- The part guides one edge of a toothed belt on an idling pulley that turns on its own bearings.
- Pulley: 41 wide, bore 41.98 right through. The back of the belt runs at 64.5 diameter.
- A ball bearing 15 x 42 x 13 sits in the bore, its outer ring 4 inside the pulley's side face. Its inner ring, 24 diameter, and the axle stand still.
- The pulley runs in a pocket 46 wide and 84 long.
- Loads: sideways push of the belt. The bearing must not creep outward.
- 160 a year; dry, some dust.

Two jobs meet here: guiding the belt and holding the bearing. A spigot does the second. It is 4 mm long, the same as the bearing's depth in the bore, so it lands on the outer ring as the disc lands on the pulley. At 42.035 mm it is 0.06 larger than the bore and stays in by its press fit, without screws.

Its own bore is 36 mm, wide enough to stay clear of the inner ring and axle that stand still.

The disc is 66 mm across, 0.7 mm over the belt's back, and 1.5 mm thick. Two of them make the pulley 44 mm wide and leave 1 mm at each side of the pocket. The rim's belt side and the spigot's end are chamfered, one for the belt and one for pressing in. Free-cutting steel, turned from the bar, suits a small ring like this.

The part in FreeCAD (millimetres):

```python
"""Return flange."""

import FreeCAD as App
import Part
from FreeCAD import Vector

B6302 = (15, 42, 13)
LEAD_IN = 0.5
FIRM = 0.025
TIGHT = 0.06
FLANGE_D = 66
FLANGE_T = 1.5
RETURN_BORE, RETURN_SPIGOT_L, RETURN_FLANGE_BORE = B6302[1] - FIRM, 4, 36


def round_bar(d, z0, z1):
    return Part.makeCylinder(d / 2, z1 - z0, Vector(0, 0, z0))


def lead_ins(part, *rims):
    """Chamfers the round edges about the z axis that are given as (diameter, z)."""
    rounds = [e for e in part.Edges if isinstance(e.Curve, Part.Circle)]
    edges = [e for e in rounds if any(abs(2 * e.Curve.Radius - d) < 0.01 and (e.Curve.Center - Vector(0, 0, z)).Length < 0.01 for d, z in rims)]
    return part.makeChamfer(LEAD_IN, edges)


# It guides the belt; its spigot is pressed into the pulley, onto the bearing's outer ring
flange = round_bar(FLANGE_D, 0, FLANGE_T)
flange = flange.fuse(round_bar(RETURN_BORE + TIGHT, -RETURN_SPIGOT_L, 0))
flange = flange.cut(round_bar(RETURN_FLANGE_BORE, -RETURN_SPIGOT_L, FLANGE_T)).removeSplitter()
flange = lead_ins(flange, (FLANGE_D, 0), (RETURN_BORE + TIGHT, -RETURN_SPIGOT_L))

result = flange
Part.show(result)
```
